The brush deck of a floor scrubber hangs on two pairs of parallel links. I need the upright that joins the deck plate to the links, one on each side, 600 a year.

Datum is the top of the 4 mm steel deck plate. Two 12 mm rods cross the machine, one above the other, at heights of 51 and 106 mm; the links swing on them from about 9° above level to 14° below. The brush's axis is 87 mm behind the rods. The links' inner faces are 137 mm from the machine's centre line, and bush flanges and play take 2 mm inside that. The chassis comes down to 160 mm above the deck plate when the deck is raised.

When the deck's side meets a wall, up to 440 N passes sideways through one upright into its links, at worst all at the upper rod. It is a wet place.

Sideways bending decides the thickness. With 440 N at the upper rod the foot takes 440 × 106 mm = 46.6 N m. A foot 140 mm long and 6 mm thick has a section modulus of 840 mm³, which gives 55 MPa. In 4 mm plate it would be 125 MPa, with little left for the weld.

So it is a flat plate of 6 mm S235, cut by laser with both holes in one pass, which keeps their spacing true. It is welded to the deck plate and powder coated with it.

The foot runs from 30 mm in front of the rods to 110 mm behind them, past the brush's axis, because the deck's weight hangs there. Above it the plate tapers to 30 mm wide at the top, 120 mm up and well clear of the chassis.

The holes are 12.4 mm, which lets the rods through after coating.

The part in CadQuery (millimetres):

```python
"""Deck tower."""

import cadquery as cq

DECK_AT = (-45, 480, 130)
DECK_T = 4
DECK_LIFT = 60
PIN_D = 12
LINK_T = 6
LINK_ZS = (155, 210)
PIN_HOLE = PIN_D + 0.4

pins = [(0, z + DECK_LIFT / 2 - DECK_AT[2] - DECK_T) for z in LINK_ZS]

tower = (
    cq.Workplane("YZ")
    .polyline([(-30, 0), (110, 0), (110, 10), (14, pins[1][1] + 14), (-16, pins[1][1] + 14)])
    .close()
    .extrude(LINK_T / 2, both=True)
    .faces(">Z")
    .edges("|X")
    .fillet(12)
)
holes = cq.Workplane("YZ").pushPoints(pins).circle(PIN_HOLE / 2).extrude(LINK_T, both=True)

result = tower.cut(holes)
```
